This part closes the bottom of a toy drone's hollow leg, lands on the table and keeps a small motor from rattling. The craft weighs 20 g and stands on four of them, so we need 800,000 a year.

Measure from the table, on the leg's axis. The leg's tip is 0.2 mm up and must not touch. Its hole is 4.4 mm across as far as a ledge at 1.0 mm; above the ledge the bore is 5.87 mm. The motor's flat plastic end, 5.85 mm across, sits at 1.7 mm. A stop at the motor's top fixes that height, and the motor should be pressed up against it with about 1 N in spite of moulding tolerances. The part goes in from above, before the motor, and must not fall out downward.

A soft part can close the leg's bottom hole, damp the landing and act as the motor's spring all at once, so I mould it in TPE.

The stem is 4.4 mm across and 1 mm long. It fills the hole and stands 0.2 mm proud of the leg, so rubber meets the table first. Its lower edge is rounded by 0.5 mm.

A flange of 5.8 × 0.5 mm rests on the ledge. It stops 0.2 mm below the motor and is too wide to pass the hole.

If the flange alone filled the gap, any tolerance would leave the motor loose or jam it hard. A pip on top, 2 mm across at its tip and 0.5 mm high, takes up the looseness. The motor presses it down by 0.3 mm, and I estimate the push at about 1 N. Being small and in the middle, it yields easily, where a full-width face would be much stiffer.

The flange is thinner than the 0.7 mm gap because a pip on a flange that filled it would not help when the gap comes out short. With 0.1 mm missing, the motor would bear on the whole flange, and the 11 mm² of rubber over the ledge, at about 2 MPa, would add some 3 N to the 1 N we want. The 0.2 mm above the flange is left for a short gap: with 0.1 mm missing, the pip goes down by 0.4 mm instead of 0.3 mm, and the push grows by about a third, to some 1.3 N.

CAD program (CadQuery, mm):

```python
"""Foot. A landing damper: its flange lies between the leg's ledge and the motor, and its pip takes up the motor's end play."""

import cadquery as cq

FOOT_D, FOOT_H, FOOT_FLANGE_D, FOOT_FLANGE_T = 4.4, 1, 5.8, 0.5  # the flange stays 0.2 below the motor, for a short gap
PIP_D, PIP_H = 2, 0.5  # pressed down by 0.3 by the motor, which it presses against the stop at its top with about 1 N
FLANGE_TOP = FOOT_H + FOOT_FLANGE_T

foot = (
    cq.Workplane("XY")
    .circle(FOOT_D / 2)
    .extrude(FOOT_H)
    .faces("<Z")
    .edges()
    .fillet(0.5)
    .faces(">Z")
    .workplane()
    .circle(FOOT_FLANGE_D / 2)
    .extrude(FOOT_FLANGE_T)
)
pip = cq.Solid.makeCone(PIP_D / 2 + PIP_H / 2, PIP_D / 2, PIP_H, pnt=cq.Vector(0, 0, FLANGE_TOP))

result = foot.union(cq.Workplane(obj=pip))
```
